The male end of our 16 A cord has three solid pins that must stay 13 mm apart, with earth 8 mm off the row, within 0.2 mm. This part holds them while a soft body is moulded round everything, and afterwards in use.

From the shoulder's centre, y toward the cord: pins pass the shroud's floor at y = -5, at (±6.5, 4) and (0, -4). They are 2 mm thick, 5 wide for line and neutral and 6 for earth. Each has a round flange, 6.5 mm across, from y = -1.5 to 1, then a 3 mm barrel to y = 7. Insulation starts at y = 7.5; up to 4.5 mm of loose strand may stray back from there and must not reach another pole. The cores, 2.9 mm across, draw together from there into a 6.3 mm bundle at y = 28, where the sheath begins; keep clear of them.

Withdrawal pulls each pin forward with 20 N. The soft body is 32.5 x 24 mm to y = 4, 25.5 x 19 at y = 15 and 19 x 16 at y = 21.5. Leave at least 1 mm of it outside you, and stiffen its waist to about y = 26. V-0 material, 200,000 a year.

Pin positions depend on this part, so it is glass-filled V-0 PBT, injection moulded and drawn along the axis.

Each pin has a slot with 0.04 mm of play and 3.5 mm of length, which keeps it square. Behind the slot a round sleeve, 6.44 mm at its floor, grips the 6.5 mm flange. The flange seats on that floor, so withdrawal is carried by hard plastic, and melt entering from the rear is kept from the slot.

The sleeves run back to y = 13. A strand of 4.5 mm from y = 7.5 ends at y = 12, still inside its own sleeve.

The block is 24 x 17.5 mm at the rear. Its front stops 1.5 mm short of the shroud's floor, and only the slotted mouths go through. Three passages let the soft body run through and key itself. Two arms reach y = 26 and taper from 5.5 to 2 mm wide, to stiffen the waist without breaking its surface.

CAD program (CadQuery, mm):

```python
"""Blade carrier."""

import math
import cadquery as cq

POLE_PITCH, EARTH_OFFSET = 13, 8
RECESS_L = 19
BLADE_W, EARTH_W, BLADE_T = 5, 6, 2  # line and neutral are narrower than the earth, and so are their slots
POLES = [(-POLE_PITCH / 2, EARTH_OFFSET / 2), (POLE_PITCH / 2, EARTH_OFFSET / 2), (0, -EARTH_OFFSET / 2)]  # x, z; earth last
DRAFT = 0.5
SHROUD_L = 24
FLOOR_Y = RECESS_L - SHROUD_L
SKIN = 1.5  # PVC over the carrier's front
SHOULDER_Y = -1.5
FLANGE_D = 6.5
MOUTH_RIM = 1
CASE_W, CASE_H, CASE_R, CASE_END = 24, 17.5, 3, 13
HOLLOW, HOLLOW_X, MIDDLE_HOLLOW = (3.8, 5.2, 1), 8.1, (2.6, 5.2, 1)  # the PVC fills these and keys itself
ARM_X, ARM_Z, ARM_T, ARM_END, ARM_W = 4.5, -0.4, 1.8, 26, (5.5, 2)
PRESS_FIT, BLADE_PLAY = 0.06, 0.04
BLADE_FACE = (FLOOR_Y, tuple(w + BLADE_PLAY for w in (BLADE_W, BLADE_W, EARTH_W)), BLADE_T + BLADE_PLAY)


def across(y):
    """The plane square to an end's axis at y; it faces the front."""
    return cq.Workplane("XZ", origin=(0, y, 0))


def drafted(length):
    return length * math.tan(math.radians(DRAFT))


def drafted_block(plane, w, h, r, length):
    """A block with rounded corners that narrows along the plane's normal."""
    d = drafted(length)
    root = cq.Sketch().rect(w, h).vertices().fillet(r)
    tip = cq.Sketch().rect(w - 2 * d, h - 2 * d).vertices().fillet(r - d)
    return plane.placeSketch(root, tip.moved(cq.Location(cq.Vector(0, 0, length)))).loft()


def slot_outlines(y, slots, slot_h, rim=0):
    """Across an end: a rectangle at each pole."""
    outlines = across(y)
    for (x, z), w in zip(POLES, slots):
        outlines = outlines.moveTo(x, z).rect(w + 2 * rim, slot_h + 2 * rim)
    return outlines


def hollows(face_y):
    """Two passages for the PVC, beside the earth pole."""
    plane = across(CASE_END).center(HOLLOW_X, -EARTH_OFFSET / 2)
    return drafted_block(plane, *HOLLOW, CASE_END - face_y - SKIN).mirror("YZ", union=True)


def arms():
    """They reach back beside the cores, stiffen the grip and thin its PVC."""
    (root, tip), length = ARM_W, ARM_END - CASE_END
    return (
        across(CASE_END)
        .moveTo(ARM_X + root / 2, ARM_Z)
        .rect(root, ARM_T)
        .workplane(offset=-length)
        .moveTo(ARM_X + drafted(length) + tip / 2, ARM_Z)
        .rect(tip, ARM_T - 2 * drafted(length))
        .loft()
        .mirror("YZ", union=True)
    )


def case(floor_y, hollow_end, face_y, slots, slot_h):
    """The carrier's block: drafted and cored, with three slotted mouths that reach the face."""
    block = drafted_block(across(CASE_END), CASE_W, CASE_H, CASE_R, CASE_END - face_y - SKIN)
    w, h, r = MIDDLE_HOLLOW
    front = cq.Workplane("ZX", origin=(0, face_y + SKIN, EARTH_OFFSET / 2))
    middle_hollow = drafted_block(front, h, w, r, hollow_end - face_y - SKIN)
    mouths = slot_outlines(face_y + SKIN, slots, slot_h, MOUTH_RIM).extrude(SKIN)
    return (
        block.cut(hollows(face_y))
        .cut(middle_hollow)
        .union(mouths)
        .cut(slot_outlines(floor_y, slots, slot_h).extrude(floor_y - face_y))
    )


def sleeves():
    """Each grips a blade's flange, and is long enough to hold a stray strand."""
    length, r = CASE_END - SHOULDER_Y, (FLANGE_D - PRESS_FIT) / 2
    sleeve = cq.Solid.makeCone(r + drafted(length), r, length)
    return across(CASE_END).pushPoints(POLES).eachpoint(lambda loc: sleeve.moved(loc), True)


result = case(SHOULDER_Y, CASE_END, *BLADE_FACE).union(arms()).cut(sleeves())
```
